- Foot of a removable spray unit, along each side of a robot's deck.
- Datum: vehicle's middle for x, z from the ground, y from the rail's own middle.
- Deck: top at z = 438, outer edge at x = 315. M6 screws come up through it at x = 285, y = ±90 and ±270, and nobody can hold a nut above.
- At the two rear screws, the flange of a pump tray lies inside this part and brings its own nuts. The tray slides in from the rear, its edge reaching x = 298.
- A stainless riser, 598 long, is joined on top at z = 493; its upright stands at x = 268 to 270.
- Two stainless cross plates, 2 mm thick, end inside this part and brace it.
- Load: 1.95 kN down through the riser.
- Spray chemicals and wash water. 60 a year, both sides.

The pump tray has to slide in from one end and reach well under the riser, so I make a channel that opens toward the vehicle's middle: 42 mm wide, 55 high and 626 long. Its web stands at x = 308, 7 mm inside the deck's edge and 8 clear of the tray.

Riser and cross plates are stainless and welded to it, so it is 304 as well, laser cut, bent twice and passivated after welding. The riser's upright bears on the open side, 38 mm from the web. Without help from the cross plates, 1.95 kN would bend the top flange at 74 N m / 417 mm³ = 178 MPa. That is below the yield of 210, and the plates take much of it, so 2 mm will do.

All four screw holes are 8.7 mm. The front two hold clinch nuts; the rear two let the screws through to the tray's nuts. The holes are symmetrical, so one bare rail turned round fits the other side. The nuts make it a left or a right one: 30 rails a year get them at one end, and 30 at the other.

The part in CadQuery (millimetres):

```python
"""Cradle rail."""

import cadquery as cq

CLINCH = {4: (5.4, 7.9, 2), 6: (8.7, 11, 4)}  # self-clinching nuts: hole, body, height
WING_Z = 438
CRADLE_T = 2
RAIL_L, RAIL_X, RAIL_W, RAIL_TOP, RAIL_SCREW_X, RAIL_SCREW_YS = 626, 308, 42, 493, 285, range(-270, 271, 180)


inner = RAIL_X - RAIL_W
channel = (
    cq.Workplane("XY", origin=(inner, 0, WING_Z + CRADLE_T))
    .box(RAIL_W - CRADLE_T, RAIL_L, RAIL_TOP - WING_Z - 2 * CRADLE_T, centered=(False, True, False))
    .edges("|Y and >X")
    .fillet(CRADLE_T)
)
screw_holes = (
    cq.Workplane("XY", origin=(0, 0, WING_Z))
    .pushPoints([(RAIL_SCREW_X, y) for y in RAIL_SCREW_YS])
    .circle(CLINCH[6][0] / 2)
    .extrude(CRADLE_T)
)
rail = (
    cq.Workplane("XY", origin=(inner, 0, WING_Z))
    .box(RAIL_W, RAIL_L, RAIL_TOP - WING_Z, centered=(False, True, False))
    .edges("|Y and >X")
    .fillet(2 * CRADLE_T)
    .cut(channel)
    .cut(screw_holes)
)

result = rail
```
